In an emergency a submersible's crew turn this lever a quarter turn by hand, anticlockwise seen from above, to drop a ballast weight. From the spindle's axis as datum: the spindle is 24.9 mm in diameter with two flats 18 mm apart, parallel to the lever's arm; a fixed 12 mm stop pin stands 29 mm away, opposite the lever's locked direction; and a fixed 8.5 mm latch hole lies 31 mm away in that direction. The lever carries an M16 × 1.5 spring plunger for the latch hole and a ball handle with an M10 stud. Turning takes 18 N m, and the hand force should stay below 150 N. In the locked direction the cabin wall is 169 mm away at the lever's underside. Dry cabin air; one a year.

For 18 N m at less than 150 N the handle must be at least 120 mm out. I put it at 150 mm, which needs 120 N. The arm ends at 166 mm, 3 mm short of the wall, so there is no room for more leverage.

One flat plate holds every function. A hole with two flats drives the spindle without a key. A curved slot 13 mm wide runs over the 12 mm stop pin and ends the travel after exactly 90°. A tapped hole 31 mm out carries the plunger, which drops into the latch hole when locked.

The plate is laser-cut from 12.7 mm S355, then drilled and tapped. Strength does not ask for that thickness: the arm sees only a few MPa. It gives the plunger eight full threads and the flats a broad bearing. The hub's 48 mm radius leaves 12.5 mm of steel outside the slot.

The model, in CadQuery:

```python
"""Release lever."""

import math
import cadquery as cq


def sin(degrees):
    return math.sin(math.radians(degrees))


def cos(degrees):
    return math.cos(math.radians(degrees))


def polar(r, degrees, about=(0, 0)):
    return about[0] + r * cos(degrees), about[1] + r * sin(degrees)


def leg(hypotenuse, other):
    return math.sqrt(hypotenuse ** 2 - other ** 2)


T_PLATE = 12.7
CATCH_THREAD = 16
SPINDLE_D = 25
SPINDLE_FLATS = 18
SPINDLE_HUB_R = 48
STOP_PIN_R = 29
STOP_PIN_D = 12
STOP_SLOT = 13
RELEASE_TURN = 90
LEVER_L = 150
RELEASE_CATCH_R = 31


def arc_slot(r, pin, width, start, end):
    """The slot about the origin whose ends stop a pin at these two angles."""
    spare = math.degrees((width - pin) / 2 / r)
    a, b, half = start + spare, end - spare, width / 2
    return (
        cq.Workplane("XY")
        .moveTo(*polar(r + half, a))
        .threePointArc(polar(r + half, (a + b) / 2), polar(r + half, b))
        .threePointArc(polar(half, b + 90, polar(r, b)), polar(r - half, b))
        .threePointArc(polar(r - half, (a + b) / 2), polar(r - half, a))
        .threePointArc(polar(half, a - 90, polar(r, a)), polar(r + half, a))
        .close()
        .extrude(T_PLATE)
    )


def flatted_hole():
    """The hole for the spindle and its two flats through a plate."""
    r, half = SPINDLE_D / 2 + 0.1, SPINDLE_FLATS / 2 + 0.1
    x = leg(r, half)
    return (
        cq.Workplane("XY")
        .moveTo(x, -half)
        .threePointArc((r, 0), (x, half))
        .lineTo(-x, half)
        .threePointArc((-r, 0), (-x, -half))
        .close()
        .extrude(2 * T_PLATE)
    )


arm = (
    cq.Workplane("XY")
    .polyline([(0, -24), (LEVER_L + 16, -15), (LEVER_L + 16, 15), (0, 24)])
    .close()
    .extrude(T_PLATE)
    .edges("|Z and >X")
    .fillet(12)
)

lever = (
    cq.Workplane("XY")
    .circle(SPINDLE_HUB_R)
    .extrude(T_PLATE)
    .union(arm)
    .cut(arc_slot(STOP_PIN_R, STOP_PIN_D, STOP_SLOT, 180 - RELEASE_TURN, 180))
    .cut(flatted_hole())
)
lever = (
    lever.faces(">Z")
    .workplane(origin=(0, 0, T_PLATE))
    .pushPoints([(RELEASE_CATCH_R, 0)])
    .hole(CATCH_THREAD)
)
lever = (
    lever.faces(">Z")
    .workplane(origin=(0, 0, T_PLATE))
    .pushPoints([(LEVER_L, 0)])
    .hole(10)
)

result = lever
```
